At 3,200 a year, this small part sits on the pins of a robot's levelling rods. Measured from the face of the lug that holds the 40 mm pin, a tapered bearing's inner ring begins at 16.75 mm, and the part must keep it there. The rod's eye swings about the pin, and its outer face is 6 mm from the lug. In the eye sits a 50 x 68 x 7 mm lip seal, from 6 to 13 mm, whose lip must run on this part; the seal is pushed on from the bearing's end. An end screw clamps the whole stack with up to 80 kN. Some lugs are cast aluminium with a 1 mm chamfer at the bore, and should see no more than 100 MPa. Abrasive dust and fresh grease are always about.

Two jobs meet here: passing 80 kN into soft aluminium, and giving a seal lip a track that dust won't wear.

A plain 50 mm sleeve would press on the lug with about 175 MPa. A 64 mm flange brings that down to about 48 MPa. The flange is 4.5 mm thick, which leaves 1.5 mm to the swinging eye.

The rest is a 50 mm track up to the bearing, 16.75 mm from the lug. Its last 4.2 mm taper to 47 mm, so that the seal slides on without turning its lip. The lip itself runs on the full diameter.

C45 can be hardened on the track, where grit would soon groove soft steel. The part is turned; then track and bore are ground together, which keeps the lip running true to the pin. The bore has 0.05 mm over 40 mm, so the part slides on by hand.

CAD program (CadQuery, mm):

```python
"""Seal spacer."""

import cadquery as cq

ROD_BEARING = (40, 68, 19)
ROD_LAND = 50
EYE_SHOULDER = 2.5
FORK_IN = 37

CONE_BACK = EYE_SHOULDER / 2 + ROD_BEARING[2]

lead = 0.8  # lead-in on every outer corner
nose = 3  # the land carries a lip seal, and tapers by nose on its diameter, at 20 degrees (ISO 6194)
flange, flange_end = 64 / 2, 4.5  # its flange bears on the lug with 50 MPa
land, end = ROD_LAND / 2, FORK_IN - CONE_BACK
bore = (ROD_BEARING[0] + 0.05) / 2

# The half section (r, z)
outside = [
    (flange - lead, 0),
    (flange, lead),
    (flange, flange_end - lead),
    (flange - lead, flange_end),
    (land, flange_end),
    (land, end - 1.4 * nose),
    (land - nose / 2, end),
]
inside = [
    (bore + lead, end),
    (bore, end - lead),
    (bore, lead),
    (bore + lead, 0),
]

result = (
    cq.Workplane("XZ")
    .polyline(outside + inside)
    .close()
    .revolve(360, (0, 0, 0), (0, 1, 0))
)
```
